The thin plastic cover of a robot hangs down past its wheels, and its long lower edge flaps. Design a part for each side that stiffens the edge and holds it to the frame, yet lets the cover lift straight off. Heights are from the top of the base plate; depths are inward from the cover's inner face at 15 mm height.

- Cover: 3 mm plastic, straight over 415 mm, leaning inward 1° going up.
- Frame: two upright tabs, 113 mm each side of the middle, 20 mm wide and 20 mm high, their inner faces 13.6 mm deep. Rubber stops on them press the cover outward.
- The wheel's face is 21.6 mm deep.
- A knee may push with 100 N midway between the tabs.
- No screws may show. 1,000 a year.

An edge that must lift off without screws can hook behind the tabs. The rubber stops push the cover outward, and the hook stops it, so it can't rattle either way.

I bend an angle from 2 mm aluminium 5052, which folds without cracking, and bond it inside the cover. It is 400 mm long, within the straight part. One leg, 28 mm high, lies on the wall and follows its 1° lean, which gives the adhesive its area. The other reaches about 10 mm inward, well short of the wheel. With roughly 420 mm⁴ over the 226 mm between the tabs, a 100 N push bends it by 100 x 226³ / (48 x 70,000 x 420) = 0.8 mm.

At each tab a tongue 24 mm wide folds down from that leg and lies against the tab's inner face. Its tip is bent 4 mm inward, so that it finds its way behind the tab as the cover comes down.

The part in CadQuery (millimetres):

```python
"""Shell rail. An angle that is bonded inside the shell's right side and stiffens its lower edge; its two tongues drop behind tabs on the base plate.
X runs outward from the robot's middle and Z up from the floor: the base plate's top lies at Z = 31, and the brief's depths start at X = 346.6."""

import math
import cadquery as cq

HALF_W = 350
CLEARANCE = 25  # floor to underside
DRAFT = 1  # lean of the walls
WALL = 3  # formed ABS covers
RIB_T = 6
SIDE_TAB_X = 339
SIDE_TAB_Y = 113
SHELL_RAIL, SHELL_RAIL_ZS = (400, 2, 336), (58, 85)  # length, thickness, inner edge; heights of flange and top
TONGUE_W, TONGUE_ZS, TONGUE_FLARE = 24, (35, 42), 4


def bent(points, thickness, radius):
    """The section of a bent sheet along its centre line."""
    points = [cq.Vector(x, z) for x, z in points]
    runs = [(b - a).normalized() for a, b in zip(points, points[1:])]

    # ends of the straight runs, each with its direction
    stations = [(points[0], runs[0])]
    for corner, u, v in zip(points[1:], runs, runs[1:]):
        setback = (radius + thickness / 2) * math.tan(u.getAngle(v) / 2)
        stations += [(corner - u * setback, u), (corner + v * setback, v)]
    stations.append((points[-1], runs[-1]))

    left = [(p.x - d.y * thickness / 2, p.y + d.x * thickness / 2) for p, d in stations]
    right = [(p.x + d.y * thickness / 2, p.y - d.x * thickness / 2) for p, d in stations]
    right.reverse()

    section = cq.Workplane("XZ").moveTo(*left[0]).lineTo(*left[1])
    for start, end in zip(left[2::2], left[3::2]):
        section = section.tangentArcPoint(start, relative=False).lineTo(*end)
    section = section.lineTo(*right[0]).lineTo(*right[1])
    for start, end in zip(right[2::2], right[3::2]):
        section = section.tangentArcPoint(start, relative=False).lineTo(*end)
    return section.close()


SIDES = (-1, 1)  # one tongue each way from the rail's middle


def lean(z):
    return (z - CLEARANCE) * math.tan(math.radians(DRAFT))


(length, t, edge), (knee, top), (tip, tongue) = SHELL_RAIL, SHELL_RAIL_ZS, TONGUE_ZS
wall = lambda z: (HALF_W - WALL - lean(z) - 0.1 - t / 2, z)  # on a film of adhesive
behind = SIDE_TAB_X - RIB_T - t / 2

rail = bent([wall(top), wall(knee), (edge, knee)], t, t).extrude(length / 2, both=True)
hook = bent(
    [(edge, knee), (behind, knee), (behind, tongue), (behind - TONGUE_FLARE, tip)], t, t
).extrude(TONGUE_W / 2, both=True)
for s in SIDES:
    rail = rail.union(hook.translate((0, s * SIDE_TAB_Y, 0)))

result = rail
```
